We need the shelf that carries the exchangeable winch module in a subsea vehicle. It closes the gap between two upright walls of 10 mm welded aluminium plate, whose inner faces stand 540 mm apart.

Datum: centreline, aft end of the walls at their foot, top of the batteries below. x runs forward, z up.
- Two plastic slide rails, each 25 mm wide, lie against the walls from x = 0 to 1,390. Their undersides are at z = 15. The lower edge along the wall is bevelled by 9 × 9 mm, to clear the shelf's weld.
- Batteries slide in lengthwise under the shelf, so nothing may hang below z = 0.

The module weighs about 500 kg in air, and the rails pass that on along their whole length. Double it for a lift at sea. The rails are screwed to the walls, not to the shelf. Water must run through freely when the vehicle leaves the sea. It stays in sea water for months. Two a year.

The load comes down within 25 mm of the walls, so the shelf hardly bends. 10 kN over two 1,390 mm rails is 3.6 N/mm, about 16 mm from the weld, which gives roughly 4 MPa in 10 mm plate. The plate's other job is to tie the two walls together.

It is laser cut from 5052-H32, which welds to the aluminium walls and stands sea water. At 10 mm it fills z = 5 to 15 and leaves 5 mm over the batteries. The outline is a plain 1,400 × 540 mm rectangle, so it carries the rails from end to end.

Three windows of 360 × 340 mm let the water through and take out nearly 10 of its 20 kg. They leave 100 mm bands under the rails and 90 mm cross ties between the windows. The corners have a 50 mm radius, so that no crack starts there. It needs no holes, as nothing is screwed to it.

The model, in build123d:

```python
"""Winch floor. Here x runs aft from its fore end (the brief's x = 1,400), and z runs up from its underside (the brief's z = 5)."""

from math import radians, sin, tan
from build123d import *

PLATE = 10
HULL_AFT = 1400
WALL_Y = 270
UP, DOWN, AFT, FORE, PORT, STARBOARD = (Vector(v) for v in ((0, 0, 1), (0, 0, -1), (1, 0, 0), (-1, 0, 0), (0, -1, 0), (0, 1, 0)))


def outline(corners, radius=0):
    """A face through corners (x, y) or (x, y, radius); a radius given for all rounds the others."""
    points, edges, ends = [Vector(c[0], c[1]) for c in corners], [], []
    for k, p in enumerate(points):
        a, b = (points[k - 1] - p).normalized(), (points[(k + 1) % len(points)] - p).normalized()
        r, half = corners[k][2] if len(corners[k]) > 2 else radius, radians(a.get_angle(b)) / 2
        r = r if half < 1.569 else 0
        ends.append((p + a * r / tan(half), p + (a + b).normalized() * r * (1 / sin(half) - 1) if r else p, p + b * r / tan(half)))
    for k, (start, mid, end) in enumerate(ends):
        if (end - start).length > 1e-6:
            edges.append(Edge.make_three_point_arc(start, mid, end))
        if (ends[(k + 1) % len(ends)][0] - end).length > 1e-6:
            edges.append(Edge.make_line(end, ends[(k + 1) % len(ends)][0]))
    face = Face(Wire(edges))
    return face if face.normal_at().Z > 0 else -face


def panel_of(xs, ys, radius=0):
    return outline([(xs[0], ys[0]), (xs[1], ys[0]), (xs[1], ys[1]), (xs[0], ys[1])], radius)


def plate(face, thickness, *openings):
    extrude(face.cut(*openings) if openings else face, thickness, UP)


with BuildPart() as part:
    plate(panel_of((0, HULL_AFT), (-WALL_Y, WALL_Y)), PLATE, *(panel_of((x, x + 360), (-170, 170), 50) for x in (70, 520, 970)))

result = part.part
```
